A plier jaw, 9.00 mm thick with a 7.00 mm ground bore, has to turn between two handle cheeks that are pulled together by a screw with about 2 kN. Design the bush that makes this possible. The screw's shank is 4.98 mm. The jaw turns about 14° each stroke under loads up to 2.5 kN, and a punch on that jaw must find a die with 0.06 mm clearance a side, so play matters in every direction. The joint gets a drop of oil now and then. We need 20,000 a year.

The bush takes the clamping, so the jaw never feels it. It is 9.02 mm long, 0.01 mm more than the jaw at each end, and its ends are ground within 0.004 mm, because a short bush would pinch the jaw and a long one would let the punch wander sideways.

The outside is 6.98 mm, a 0.02 mm running play in the jaw. The bore is 5 mm, close on the screw. That leaves a wall of 1 mm. Bearing pressure is low, 2500 / (7 × 9) = 40 MPa, but the motion is short and poorly oiled, so it is C45, turned, hardened and ground. A 0.3 mm chamfer on the outside edges leads it into the jaw. The end faces still have about 12 mm², so 2 kN presses them to about 160 MPa.

CAD program (FreeCAD, mm):

```python
"""Pivot bush."""

import FreeCAD as App
import Part
from FreeCAD import Vector

JAW_T = 9
JAW_BORE = 7
SIDE_PLAY = 0.01
PLAY = 0.02
SCREW_D = 5
PIVOT_BUSH = (JAW_BORE - PLAY, SCREW_D)
BUSH_L, BUSH_CHAMFER = JAW_T + 2 * SIDE_PLAY, 0.3


def bush(outside, bore):
    base = Vector(0, 0, -BUSH_L / 2)
    body = Part.makeCylinder(outside / 2, BUSH_L, base)
    rims = [e for e in body.Edges if isinstance(e.Curve, Part.Circle)]
    body = body.makeChamfer(BUSH_CHAMFER, rims)
    hole = Part.makeCylinder(bore / 2, BUSH_L + 2, base - Vector(0, 0, 1))
    return body.cut(hole)


result = bush(*PIVOT_BUSH)
Part.show(result)
```
